To change a highchair's seat height, a parent lifts a lever behind each arm. This is the left one; 30,000 a year.

Take the height pin's axis, where it crosses the leg's axis, as datum. The lever turns on a post of about 8 mm that points inboard, 24 mm behind and 31 mm up. It must draw the pin straight back by 7.4 mm. The pin's shank is 6 mm and its head 11 mm. At rest there is a 4 mm gap between the head and the guide in front of it, open on the inboard side. A rib on the same moulding as the post stops the lever after 14°.

The seat's arm has a flat face 38 mm inboard of the leg's axis and ends 52 mm behind that axis; the hand must reach the lever from behind the arm. Parents also lift the seat by these levers, sometimes with the child in it: about 100 N upward on each. Hands may be greasy.

The job needs a short arm at the pin and a long one at the hand, so the lever has a finger and a handle on one 14.4 mm barrel. The finger meets the pin 31 mm below the pivot. Turning 14° moves it 31 × sin 14° = 7.5 mm, of which the tip's rounded corner loses 0.1 mm. That leaves just the 7.4 mm draw, with nothing to spare.

The finger is 4 mm wide to fill the gap and 6 mm thick. It passes inboard of the shank and pulls on the edge of the head. It widens toward the barrel, where bending is greatest.

The handle runs back and up past the end of the arm, then has a lip that turns inboard for the fingers. Because it also lifts the seat, its 4 mm plate has 5 mm ribs along its edges and works as a channel. PA6-GF30 gives the strength; about 80 MPa is estimated in the finger at 100 N, still to be tested.

The mould parts in a step between finger and handle, so it needs no slide.

The part in OpenSCAD (millimetres):

```openscad
/*
Height lever left.

The origin is on the pivot's axis, with z = 0 in line with the leg's axis. The lever is drawn
with x forward, y up and z outward; the last line mirrors it, so that x then runs backward.
*/

$fn = 96;
arc_steps = 16; // facets of each rounded corner
eps = 0.01;

WALL = 2.5;
PLAY = 0.3;
DRAFT = 1;
CORE_DRAFT = 0.6;
SLIDER_BACK = -38;
LEVER_PIVOT = [-24, 31];
LEVER_POST = 8;
LEVER_BARREL = 14.4;
LEVER_THICK = 4;
HANDLE_Z = -30;
PIN_GUIDES = [[-17.9, -14.5], [-25.3, -22]];
PIN_Z = -3.3;
FINGER_WIDE = 4;
FINGER_THICK = 6;

function unit(v) = v / norm(v);
function left(v) = [-v.y, v.x];

// The points of one corner between the ways before and after it, set in by inset.
function corner_points(corner, before, after, inset) =
    let (
        point = [corner.x, corner.y],
        inward = left(before + after) / (1 + before * after)
    )
    len(corner) < 3
        ? [point + inward * inset]
        : let (
            turn = atan2(cross(before, after), before * after),
            side = sign(turn),
            radius = corner[2] - inset * side,
            centre = point + inward * side * corner[2],
            start = atan2(before.y, before.x)
        )
        [for (i = [0:arc_steps])
            let (way = start + turn * i / arc_steps)
            centre + side * radius * [sin(way), -cos(way)]];

// An outline through counter-clockwise corners [x, y] or [x, y, radius], set in all round by inset.
function outline(corners, inset = 0) =
    let (
        n = len(corners),
        points = [for (c = corners) [c.x, c.y]],
        ways = [for (k = [0:n - 1]) unit(points[(k + 1) % n] - points[k])]
    )
    [for (k = [0:n - 1])
        each corner_points(corners[k], ways[(k + n - 1) % n], ways[k], inset)];

// The slot drawn down from z0 to z1, narrowing by the draft.
module slot(a, b, wide, z0, z1) {
    hull()
        for (p = [a, b])
            translate([p.x, p.y, z1])
                cylinder(h = z0 - z1, r1 = wide / 2 - (z0 - z1) * tan(DRAFT), r2 = wide / 2);
}

// The outline drawn from z0 to z1, narrowing by the draft.
module pad(corners, z0, z1, inset = 0) {
    first = outline(corners, inset);
    last = outline(corners, inset + abs(z1 - z0) * tan(DRAFT));
    lower = z0 < z1 ? first : last;
    upper = z0 < z1 ? last : first;
    n = len(first);
    polyhedron(
        points = concat(
            [for (p = lower) [p.x, p.y, min(z0, z1)]],
            [for (p = upper) [p.x, p.y, max(z0, z1)]]
        ),
        faces = concat(
            [[for (i = [0:n - 1]) i]],
            [[for (i = [0:n - 1]) 2 * n - 1 - i]],
            [for (i = [0:n - 1]) [i, n + i, n + (i + 1) % n]],
            [for (i = [0:n - 1]) [i, n + (i + 1) % n, (i + 1) % n]]
        )
    );
}

// The point at the fraction t of the way from a to b.
function along(a, b, t) = a + (b - a) * t;

// Half of the barrel, widest at z; side is 1 for +y and -1 for -y.
module half_barrel(z, low, high, side) {
    radius = LEVER_BARREL / 2;
    lean = sin(CORE_DRAFT);
    rotate([0, 0, side > 0 ? 0 : 180])
        rotate_extrude(angle = 180)
            polygon([
                [0, low],
                [radius - (z - low) * lean, low],
                [radius, z],
                [radius - (high - z) * lean, high],
                [0, high]
            ]);
}

PIN_X = PIN_GUIDES[1][0] - FINGER_WIDE;
FINGER_X = PIN_X - LEVER_PIVOT[0];
FINGER_END = -LEVER_PIVOT[1] - 1.2;
// the arm runs on into the tip, so that their sides meet in sharp corners
FINGER_ARM = [
    [-6.5, 0],
    along([-6.5, 0], [FINGER_X, -24], 1.2),
    along([7, 0], [FINGER_X + FINGER_WIDE, -23], 1.2),
    [7, 0]
];
FINGER_TIP = [
    [FINGER_X, 0],
    [FINGER_X, FINGER_END, 1.2],
    [FINGER_X + FINGER_WIDE, FINGER_END, 1.2],
    [FINGER_X + FINGER_WIDE, 0]
];
HANDLE_SIDE = [[5, 3], [-30, 46, 25], [-74, 63, 4], [-78, 53, 4], [-38, 37, 20], [-6, 0]];
FINGER_Z = PIN_Z - FINGER_THICK;
HANDLE_LOW = HANDLE_Z - LEVER_THICK / 2;
HANDLE_RIB_HIGH = 5;
HANDLE_RIB_END = -46;
RIB_SIDE = [
    [5, 3],
    [-30, 46, 25],
    along([-30, 46], [-74, 63], (HANDLE_RIB_END + 30) / (-74 + 30)),
    along([-38, 37], [-78, 53], (HANDLE_RIB_END + 38) / (-78 + 38)),
    [-38, 37, 20],
    [-6, 0]
];

// the carer lifts the seat by the handles, so each is a channel
module ribs() {
    rib_low = HANDLE_LOW - HANDLE_RIB_HIGH;
    difference() {
        pad(RIB_SIDE, HANDLE_LOW, rib_low);
        pad(HANDLE_SIDE, rib_low - eps, HANDLE_LOW + eps,
            inset = WALL - (HANDLE_RIB_HIGH + eps) * tan(DRAFT));
    }
}

// A finger and a handle on one barrel, each half of which is widest where the mould parts.
module height_lever() {
    low = SLIDER_BACK + PLAY;
    high = 6;
    bore = (LEVER_POST + 0.8) / 2;
    lean = sin(CORE_DRAFT);

    difference() {
        union() {
            half_barrel(FINGER_Z, low, high, -1);
            half_barrel(HANDLE_LOW, low, high, 1);
            pad(FINGER_ARM, FINGER_Z, PIN_Z);
            pad(FINGER_TIP, FINGER_Z, PIN_Z);
            pad(HANDLE_SIDE, HANDLE_LOW, HANDLE_LOW + LEVER_THICK);
            slot([-50, 48.6], [-72, 57.2], 4.2, HANDLE_LOW, HANDLE_Z - 24);
            ribs();
        }
        translate([0, 0, low - eps])
            cylinder(
                h = high - low + 2 * eps,
                r1 = bore - (high - low + eps) * lean,
                r2 = bore + eps * lean
            );
    }
}

mirror([1, 0, 0]) height_lever();
```
